This is the upright swivel between a profiling robot and the measuring arm that it tows, 25 a year. It turns in a 12 mm thick foot under a beam. The foot has a 12 mm reamed hole through its lower 8.5 mm and, above that, a recess 15.4 mm wide and 3.5 mm deep; the beam closes the recess from above once the foot is in place. A rod end with an M8 female thread, 15 mm deep, hangs below, and its top face must sit 7 mm under the foot. The arm swings 60° to each side at slow speed. When somebody lifts the robot, the whole arm hangs from this joint with about 40 N. Indoor dust, no regular greasing.

The joint must turn freely and still carry the arm when the robot is lifted. A post with a head does both without a nut or clip that could work loose: the head rests in the recess, and the beam keeps it there.

I turn it from 303 stainless, which needs no coating on the running face. The head is 15 mm wide and 3 mm high, so it has 0.5 mm of float under the beam. The journal is 11.92 mm, for 0.08 mm of play, and 15.5 mm long: 8.5 mm in the hole and 7 mm below it. Its shoulder stops the rod end. The M8 stud is 12 mm long, within the 15 mm thread.

A 5 mm hexagon socket in the head holds the post while the rod end is tightened. The arm hangs by this thread too, and its swinging could work the rod end loose, so the stud is set with thread-locker. The thinnest section, the 6.1 mm thread relief, carries 40/29 = 1.4 MPa.

The model, in OpenSCAD:

```openscad
// Hitch post.

$fn = 96;
eps = 0.01;

ARM_Z = 45;
BEAM = 40;
HALF = BEAM / 2;
SLIDER_Z = 120;
EYE_H = 36;
POST_D = 12;
POST_FIT = 0.08;
POST_STUD_D = 8;
POST_STUD_L = 12;
POST_STUD_CHAMFER = 0.9;
POST_KEY = 5;
POST_KEY_DEPTH = 3.5;
POST_HEAD_D = 15;
POST_HEAD_H = 3;
POST_FLOAT = 0.5;  // the beam shuts the head in
POST_EDGE = 0.3;
POST_TOP = SLIDER_Z - HALF - POST_FLOAT - ARM_Z - EYE_H;  // above its shoulder, which the rod end is screwed against
POST_KEY_HOLE_DEPTH = POST_KEY_DEPTH + 1.5;
GROOVE_D = 6.1;
GROOVE_L = 2.5;

module hexagon(across_flats, z0, z1) {
    translate([0, 0, z0])
        linear_extrude(z1 - z0)
            circle(d = across_flats / cos(30), $fn = 6);
}

// The round body, with its groove under the shoulder.
module turned() {
    stud_r = POST_STUD_D / 2;
    post_r = (POST_D - POST_FIT) / 2;
    head_r = POST_HEAD_D / 2;
    head_z = POST_TOP - POST_HEAD_H;

    rotate_extrude()
        polygon([
            [0, -POST_STUD_L],
            [stud_r - POST_STUD_CHAMFER, -POST_STUD_L],
            [stud_r, -POST_STUD_L + POST_STUD_CHAMFER],
            [stud_r, -GROOVE_L],
            [GROOVE_D / 2, -GROOVE_L],
            [GROOVE_D / 2, 0],
            [post_r - POST_EDGE, 0],
            [post_r, POST_EDGE],
            [post_r, head_z],
            [head_r - POST_EDGE, head_z],
            [head_r, head_z + POST_EDGE],
            [head_r, POST_TOP - POST_EDGE],
            [head_r - POST_EDGE, POST_TOP],
            [0, POST_TOP]
        ]);
}

difference() {
    turned();

    // The drilled hole touches the key's flats, so its facets lie along them.
    translate([0, 0, POST_TOP - POST_KEY_HOLE_DEPTH])
        rotate(180 / $fn)
            cylinder(d = POST_KEY, h = POST_KEY_HOLE_DEPTH - POST_KEY_DEPTH + eps);

    hexagon(POST_KEY, POST_TOP - POST_KEY_DEPTH, POST_TOP + eps);
}
```
